A servo turns a crank through a 7.94 mm shaft on a lifebuoy dropper, and the shaft's lower end needs a bearing. The datum is the top of a 4.76 mm aluminium plate with a 12 mm reamed hole. The shaft's upper end is held by the servo, and its flange's underside is at z = 40. Two screw heads of 5.7 mm hang 1.65 mm below the flange, 7 mm from the axis. The crank's hub ends at z = -22. A coil spring with a 13.6 mm bore surrounds the shaft just above that hub, and a screw head on the plate begins 11.5 mm from the axis. If a claw jams, the servo's 3.2 N m on the 20 mm crank pushes sideways with 160 N at z = -40. The shaft swings 84 degrees at 120 degrees a second, wet with sea water and without grease. 200 are made a year.

Salt water and no grease call for a plastic bearing. Acetal runs dry, hardly swells and turns cleanly, which suits 200 a year.

The servo already guides the shaft's top, so a long bearing would fight it. Only the lowest 12 mm is bored to 8.2 mm, and the rest is relieved to 9. The crank pushes 25 mm below the land's middle and the servo holds the shaft 58 mm above it, so the land takes 160 × 83 / 58 = 229 N, or 2.4 MPa on 7.94 × 12 mm. It lies below the pressed length, so pressing doesn't close it on the shaft.

The seat is 12.06 mm, a light press in the plate. Below it the bush is 11.6 mm, so it drops through the hole freely and leaves 1 mm all round inside the spring. It ends 1 mm above the crank's hub.

A 20 mm body rests on the plate and clears the screw head. Its 12 mm neck ends 3 mm under the shaft's flange and 1.35 mm under its screw heads, so the bush can't climb out of its hole.

The part in build123d (millimetres):

```python
"""Shaft bush. Only its lower end bears the shaft, with 0.26 of play, which pressing doesn't change; the crank's spring sits round that end.
Its neck ends just under the shaft's flange, so that it can't work out of the plate."""

from build123d import *

HANGING = (Align.CENTER, Align.CENTER, Align.MAX)
LEAD_IN = 0.5
BUSH_D = 12
BUSH_BORE = 8.2
BUSH_RELIEF = 9
BUSH_ENDS = (-21, 37)
BUSH_LAND = 12


def bore(d, depth):
    """A flat-bottomed hole under each current location."""
    Cylinder(d / 2, depth, align=HANGING, mode=Mode.SUBTRACT)


def outline(points, radius=0):
    """A polygon as a sketch, its corners rounded by one radius or by a list of them."""
    area = sum(a[0] * b[1] - a[1] * b[0] for a, b in zip(points, points[1:] + points[:1]))
    radii = radius if isinstance(radius, (list, tuple)) else [radius] * len(points)
    with BuildSketch(mode=Mode.PRIVATE) as sketch:
        Polygon(*(points if area > 0 else points[::-1]), align=None)
        for point, r in zip(points, radii):
            if r:
                fillet(sketch.vertices().sort_by_distance((*point, 0))[0], r)
    return sketch.sketch


def turned(profile, radius=0, mode=Mode.ADD):
    """Revolves a profile of (r, z) points about z."""
    revolve(Plane.XZ * outline(profile, radius), Axis.Z, mode=mode)


BUSH_SEAT, BUSH_ARBOR = BUSH_D / 2 + 0.03, BUSH_D / 2 - 0.2
BUSH_PROFILE = [(BUSH_BORE / 2, BUSH_ENDS[0]), (BUSH_ARBOR, BUSH_ENDS[0]), (BUSH_ARBOR, -6), (BUSH_SEAT, LEAD_IN - 6),
                (BUSH_SEAT, 0), (10, 0), (10, 25), (9, 26), (6, 26), (6, BUSH_ENDS[1]), (BUSH_BORE / 2, BUSH_ENDS[1])]

with BuildPart() as bush:
    turned(BUSH_PROFILE)
    with Locations((0, 0, BUSH_ENDS[1])):
        bore(BUSH_RELIEF, BUSH_ENDS[1] - BUSH_ENDS[0] - BUSH_LAND)

result = bush.part
```
